Children should see at once where a robot's face is looking, so each eye is a bright ring round a red lamp.

Datum: the surface of the head on the eye's axis; heights are outward.

- Face: a hole 24.5 mm across, running to 8 mm below the surface, with a flat seat 1.5 mm below it. The recess round the seat is 31 mm across.
- Lamp: a 10 mm LED, 11.5 mm long above a flange 11.2 mm across and 2 mm thick. It is fitted from behind and glued.
- The eye goes in from the front and must not fall through.
- A prodding finger should not press on the lamp.
- Wanted: four a year, two to a head.

The ring is printed in white PETG, so its colour goes right through and no paint can chip at the edge. For four a year a fine-layer filament print is good enough, laid face down with support in the dish.

A 24 mm plug fits the face's hole with 0.25 mm all round for glue. Above it a 28 mm flange lies on the seat and stops the eye from falling through, with 1.5 mm of shadow left round it in the recess.

The front is a dish that falls from the rim to the lamp and catches its red light. A 10.4 mm bore takes the LED, whose flange rests against the plug's rear end, 9 mm below the surface. The lamp's tip then stands 2.5 mm out and the rim 4.5 mm, so a flat finger meets the rim first.

A prodding finger would not. Its tip is narrower than the 24.4 mm opening and would reach the lamp 2 mm below the rim, where only glue keeps the lamp from being pushed into the head. So a clear polycarbonate disc, 24 mm across and 1.5 mm thick, covers the lamp. It is a piece of its own, cut from sheet and glued on a flat step in the ring, 3 mm out, with 0.2 mm all round. The step bears 1 mm of its edge, so that a prod goes into the ring and not into the lamp. The disc ends flush with the rim and clears the lamp by 0.5 mm, and a prod of 30 N bends it by less than 0.3 mm.

CAD program (build123d, mm):

```python
"""Eye."""

from build123d import *

EYE_D = 28
EYE_PLUG_D = 24
LED_D = 10


def half_section(points):
    """A profile of radius and height, to revolve about z."""
    with BuildSketch(Plane.XZ) as profile:
        Polygon(*points, align=None)
    return profile.sketch


def turned(points):
    with BuildPart() as part:
        revolve(half_section(points), Axis.Z)
    return part.part


r, plug, lamp = EYE_D / 2, EYE_PLUG_D / 2, LED_D / 2 + 0.2

result = turned([(lamp, -9), (plug - 0.6, -9), (plug, -8.4), (plug, -1.5), (r, -1.5), (r, 3.7), (r - 0.8, 4.5), (r - 1.8, 4.5), (r - 1.8, 3), (r - 3, 3), (lamp + 0.8, -1), (lamp, -1)])  # the step at 3 bears a clear disc, 24 x 1.5
```
